A folding table rides in and out of a sushi machine on this carriage; 500 a year. Take x from the centre plane, y rearward from the carriage's front edge, z from the lower rails' top.

- Rails: support from x = ±114, lips above from x = ±112; grooves reach ±128.5, 3.2 mm high and 373 mm long. Their ends stop the 235 mm stroke.
- A lifter rises through the middle, within x = ±43.5 and to y = 97.5.
- Table: 5 mm studs at x = ±86, y = 16 and 70, with 10 mm heads underneath. It slides on from the front.
- A 6 mm sprung latch stands at x = 69, y = 14.
- Rack underneath: x = 98 to 112, y = −22 to 226, M3 threads at y = 13, 78, 148, 216.
- Two sensors, one for each end of the stroke. With the carriage at that end, the sensor's face is at x = −112, z = −29, y = 158, target 1 mm away.
- Loads: 100 N down, 415 N up through the studs. Wet.

One flat plate can run in the grooves, carry the table and hold the rack, so I laser-cut it from 3 mm 304. In a 3.2 mm groove it has 0.2 mm of play and needs no wheels.

The wings are 138 mm long, which leaves 235 mm of travel in the 373 mm groove. Between them a window of 94 × 108 mm, open to the front, lets the lifter through. A 70 mm band behind it joins the two sides.

Slots of 5.3 mm, open at the front edge, take the table's studs, whose heads then hold it down. Taking half the upward load on each wing, 207 N × 26 mm bends the plate from side to side, and the band is its narrowest part: over 70 × 3²/6 = 105 mm³ that gives 51 MPa, a quarter of 304's yield of about 210 MPa.

A tail runs back to support the rack, with countersunk screw holes so that the top stays flat. On the left, a 16 mm wide tab bends down past the sensor's height, with its face at x = −111. The sensor's target is thus part of the same blank.

The model, in CadQuery:

```python
"""Carriage. The brief's y = 0 is y = 62 here, and its z = 0 is z = 118."""

import math
import cadquery as cq

PLATE = 3
PLATE_R = 4

RAIL_Z = 118
WING_HALF = 128
WING_FRONT = 62
WING_REAR = 200
FLAG_X = 111
FLAG_Y = 220
RACK_X, RACK_WIDTH, RACK_Y, RACK_LENGTH, RACK_SCREWS = 105, 14, 40, 248, (75, 140, 210, 278)
STUD_X = 86
STUD_Y = (78, 132)
LATCH_AT = (69, 76)
LIFT_X = 31.5

CLEAR = {3: 3.4, 4: 4.5, 5: 5.5, 6: 6.6, 8: 8.5}  # clearance holes

gap, tail, flag = LIFT_X + 15.5, RACK_X + RACK_WIDTH / 2, PLATE_R + PLATE - FLAG_X

# corners (x, y, radius)
corners = [
    (gap, WING_FRONT, 3),
    (WING_HALF, WING_FRONT, 4),
    (WING_HALF, WING_REAR, 4),
    (tail - 1.6, WING_REAR, 1.5),
    (tail - 1.6, RACK_Y + RACK_LENGTH, 3),
    (tail - 18, RACK_Y + RACK_LENGTH, 3),
    (60, 240, 10),
    (flag, 240, 3),
    (flag, WING_REAR, 2),
    (-WING_HALF, WING_REAR, 4),
    (-WING_HALF, WING_FRONT, 4),
    (-gap, WING_FRONT, 3),
    (-gap, 170, 6),
    (gap, 170, 6),
]
carriage = (
    cq.Workplane("XY", origin=(0, 0, RAIL_Z))
    .polyline([(x, y) for x, y, _ in corners])
    .close()
    .extrude(PLATE)
)
for x, y, radius in corners:
    corner = cq.selectors.NearestToPointSelector((x, y, RAIL_Z + PLATE / 2))
    carriage = carriage.edges("|Z").edges(corner).fillet(radius)

# flag for the end sensors
bend_z = RAIL_Z - PLATE_R
outer, c45 = PLATE_R + PLATE, math.sqrt(0.5)
sensor_flag = (
    cq.Workplane("XZ", origin=(0, FLAG_Y + 8, 0))
    .moveTo(flag, RAIL_Z)
    .lineTo(flag, RAIL_Z + PLATE)
    .threePointArc((flag - outer * c45, bend_z + outer * c45), (-FLAG_X, bend_z))
    .lineTo(-FLAG_X, bend_z - 30)
    .lineTo(-FLAG_X + PLATE, bend_z - 30)
    .lineTo(-FLAG_X + PLATE, bend_z)
    .threePointArc((flag - PLATE_R * c45, bend_z + PLATE_R * c45), (flag, RAIL_Z))
    .close()
    .extrude(16)
    .faces("<Z")
    .edges("|X")
    .fillet(3)
)
carriage = carriage.union(sensor_flag)

slot_start, slot_end = WING_FRONT - 10, STUD_Y[1] + 1
carriage = (
    carriage.faces(">Z")
    .workplane(origin=(0, 0, 0))
    .pushPoints([(s * STUD_X, (slot_start + slot_end) / 2) for s in (-1, 1)])
    .slot2D(slot_end - slot_start + 5.3, 5.3, 90)
    .cutBlind(-PLATE)  # the table slides in here
    .faces(">Z")
    .workplane(origin=(0, 0, 0))
    .pushPoints([LATCH_AT])
    .hole(6)
    .faces(">Z")
    .workplane(origin=(0, 0, 0))
    .pushPoints([(RACK_X, y) for y in RACK_SCREWS])
    .cskHole(CLEAR[3], 2 * (1.12 * 3 + 0.1), 90)  # countersinks for ISO 10642 heads
)

result = carriage
```
